- Axle for one guide roller under a carriage. It sets the roller's line, so it must sit without shake.
- Datum: the roller's rear face, measured forward along the axis.
- Roller inner ring: 0 to 11 mm, bore 8 mm, outside 13.4 mm. Whatever lies beyond that diameter turns.
- Shim, bore 7 mm: 11 to 12 mm.
- Carriage: bore 7 H7 from 12 to 24 mm, then a 16 mm well. A tool plate lies at 34.5 mm.
- Behind the roller, the rail is 3.5 mm away; its flank is 8.5 mm from the axis.
- It is tightened from the front. Only a straight key, from behind and beside the rail, can keep it from turning.
- Loads: up to 230 N across the axis at the roller's middle and 133 N along it.
- 1800 a year.

Clamping settles this part more than the roller's load does. I tighten an M6 lock nut to 6 N m, which pulls with about 6000 / (0.2 × 6) = 5 kN. The thread relief is 4.6 mm across, or 16.6 mm², so it sees 300 MPa. Mild steel would yield there, so the stud is turned from 42CrMo4.

The head is 11.5 mm across, inside the 13.4 mm ring, and 2 mm thick. Its edge lies 2.75 mm outside the rail's flank, so a straight key from behind reaches the 4 mm hex socket broached into it.

The 7.97 mm journal is 10.8 mm long, 0.2 mm shorter than the ring. The nut therefore clamps ring and shim, and not the step. A 6.97 mm body then sits in the carriage's bore with 0.03 mm of play. The thread ends at 33.7 mm, past the lock nut's insert and 0.8 mm short of the tool plate.

The part in build123d (millimetres):

```python
"""Plain stud."""

from math import radians, tan
from build123d import *

DOWN = (0, 0, -1)
RISING, SINKING = (Align.CENTER, Align.CENTER, Align.MIN), (Align.CENTER, Align.CENTER, Align.MAX)
LEAD_IN = 0.4
ROLLER_BORE = 8
STUD_D = 7
STUD_PLAY = 0.03
STUD_HEAD_D = 11.5
STUD_HEAD_T = 2
STUD_JOURNAL, STUD_BODY, STUD_L, STUD_RELIEF = 10.8, 22, 33.7, (4.6, 2)  # from under the head
STUD_SOCKET, STUD_PILOT = (4.05, 4), (4.1, 5)  # size and depth, for a 4 mm key from behind


def seat(point, normal):
    """The place of a hole or fastener on a face."""
    return Plane(point, z_dir=normal).location


def on(normal, *points):
    return Locations(*[seat(point, normal) for point in points])


def bore(d, depth):
    Cylinder(d / 2, depth, align=SINKING, mode=Mode.SUBTRACT)


def drilled(d, depth):
    bore(d, depth)
    with Locations((0, 0, -depth)):
        Cone(0, d / 2, d / 2 / tan(radians(59)), align=SINKING, mode=Mode.SUBTRACT)


def outline(points, radius=0):
    with BuildSketch() as sketch:
        clockwise = sum((b[0] - a[0]) * (b[1] + a[1]) for a, b in zip(points, points[1:] + points[:1])) > 0
        Polygon(*(points[::-1] if clockwise else points), align=None)
        if radius:
            fillet(sketch.vertices(), radius)
    return sketch.sketch


def turned(*points):
    """Revolves (diameter, z) points about Z."""
    revolve(Plane.XZ * outline([(d / 2, z) for d, z in points]), Axis.Z)


def hexagon(across_flats, z):
    with BuildSketch(Plane.XY.offset(z)) as sketch:
        RegularPolygon(across_flats / 2, 6, major_radius=False)
    return sketch.sketch


throw = 0

body, (relief_d, relief_w), (key, key_depth) = STUD_D - STUD_PLAY, STUD_RELIEF, STUD_SOCKET
with BuildPart() as stud:
    turned((0, STUD_JOURNAL), (body, STUD_JOURNAL), (body, STUD_BODY - LEAD_IN), (body - LEAD_IN, STUD_BODY), (relief_d, STUD_BODY),
           (relief_d, STUD_BODY + relief_w), (6, STUD_BODY + relief_w), (6, STUD_L - 0.6), (4.8, STUD_L), (0, STUD_L))
    with Locations((throw, 0, 0)):
        Cylinder((ROLLER_BORE - STUD_PLAY) / 2, STUD_JOURNAL, align=RISING)
        Cylinder(STUD_HEAD_D / 2, STUD_HEAD_T, align=SINKING)
    with on(DOWN, (throw, 0, -STUD_HEAD_T)):
        drilled(*STUD_PILOT)
    extrude(Pos(throw, 0) * hexagon(key, -STUD_HEAD_T), key_depth, mode=Mode.SUBTRACT)

result = stud.part
```
